The user's thumb pushes this part to latch a pump's block shut; it then passes a spring's force to the block. Datum: the latch rod's axis, with x = 0 at the back of the block's fork and the rod's free end toward +x; mm.
- Rod: 4 diameter, with a flat that faces +z, 1.2 from its axis, from x = -0.5 onward. The part slides on it without turning, and the flat's end must stop it 0.5 toward -x.
- Fork: prongs from x = -8 to 0, gap 4.8 at its narrowest, root at y = -2.3, open end at y = 4.5. The rod swings in from +y, about a pivot along z at x = -18.5, y = 0.
- Spring: 9 outside, 6.8 inside, 10.5 long when set, ending on a washer at x = 12.5. The washer's spigot reaches back to x = 11. Force 24 to 33 N.
- The nut may shorten the spring by 1.5, then must meet a firm stop.
- It must stay latched by itself, yet open with one pull. Closing takes under 40 N.
- 5,000 a year.

Three jobs lie in line on the rod: a wedge for the thumb, a shoe for the fork and a guide for the spring. I mould them as one piece in glass-filled PPS, drawn along the rod's axis.

The wedge is 4.5 mm thick, fits the fork's gap and rises 10 mm from the axis, so it stands 5.5 mm clear of the prongs. Seven teeth give the thumb grip. It is gated at its tip, which keeps weld lines away from its root.

The shoe is 2 mm thick with a flat face, so the spring holds it on the fork's back. To leave, it has to pass over centre at the fork's corner. Its toe is a ramp, 1.5 mm high over 4 mm, which rides up that corner on closing.

The guide, 6 mm across, centres the spring and ends at x = 9.5. That is 1.5 mm from the washer's spigot, which makes the stop. The bore is D-shaped from x = 0 and round under the wedge, so the end of the rod's flat catches it.

CAD program (build123d, mm):

```python
"""Thumb slide. Along x; the shoe's face that bears on the fork lies at x = 0."""

from math import radians, tan
from build123d import *

DRAFT = 0.75
SLOPE = tan(radians(DRAFT))
UP = (Align.CENTER, Align.CENTER, Align.MIN)
DOWN = (Align.CENTER, Align.CENTER, Align.MAX)
M4 = 4
ROD_FLAT = 1.2
THUMB_T, THUMB_L, THUMB_BACK, THUMB_LOW, THUMB_HIGH, TEETH, TOOTH_H = 4.5, 8, 0.5, 5, 10, 7, 0.4
SHOE_D, SHOE_T, SHOE_TOE, LEAD_L, LEAD_H = 9, 2, 5.5, 4, 1.5  # the shoe's toe is a ramp that rides up the fork's corner
GUIDE_D, GUIDE_BORE, THUMB_TRAVEL = 6, 4.2, 1.5
SPRING_L = 10.5
SEAT_GUIDE = 1.5
GUIDE_L = SHOE_T + SPRING_L - SEAT_GUIDE - THUMB_TRAVEL


def d_section(d, flat):
    """A circle with one flat, so far from its centre toward +y."""
    with BuildSketch() as outline:
        Circle(d / 2)
        with Locations((0, flat)):
            Rectangle(d, d, align=(Align.CENTER, Align.MIN), mode=Mode.SUBTRACT)
    return outline.sketch


def slide_bore():
    """Round under the wedge; through shoe and guide it has the rod's flat."""
    with BuildPart() as bore:
        with BuildSketch(Plane.YZ):
            add(d_section(GUIDE_BORE, ROD_FLAT + (GUIDE_BORE - M4) / 2))
        extrude(amount=GUIDE_L, taper=-0.55)
        with Locations(Plane.YZ):
            Cone(GUIDE_BORE / 2 + THUMB_L * SLOPE, GUIDE_BORE / 2, THUMB_L, align=DOWN)
    return bore.part


foot, tip = Vector(THUMB_BACK - THUMB_L, THUMB_LOW), Vector(THUMB_BACK, THUMB_HIGH)
out = (tip - foot).normalized().rotate(Axis.Z, 90) * TOOTH_H
teeth = [foot + (tip - foot) * k / (2 * TEETH) + out * (k % 2) for k in range(2 * TEETH + 1)]
with BuildPart() as slide:
    with BuildSketch(Plane((THUMB_BACK, 1, 0), x_dir=(0, 1, 0), z_dir=(-1, 0, 0))):
        Rectangle(THUMB_HIGH, THUMB_T, align=(Align.MIN, Align.CENTER))
    extrude(amount=THUMB_L, taper=DRAFT)
    with BuildSketch():
        Polygon((foot.X, 0), (tip.X, 0), *teeth[::-1], align=None)
    extrude(amount=THUMB_T, both=True, mode=Mode.INTERSECT)
    with BuildSketch():
        Polygon((0, 0), (0, LEAD_L - SHOE_TOE), (LEAD_H, -SHOE_TOE), (SHOE_T, -SHOE_TOE), (SHOE_T, 0), align=None)
    extrude(amount=SHOE_D / 2, both=True)
    with BuildSketch(Plane.YZ):
        Circle(SHOE_D / 2)
        split(bisect_by=Plane.YZ)
    extrude(amount=SHOE_T)
    with Locations(Plane.YZ.offset(SHOE_T)):
        Cone(GUIDE_D / 2, GUIDE_D / 2 - (GUIDE_L - SHOE_T) * SLOPE, GUIDE_L - SHOE_T, align=UP)
    add(slide_bore(), mode=Mode.SUBTRACT)

result = slide.part
```
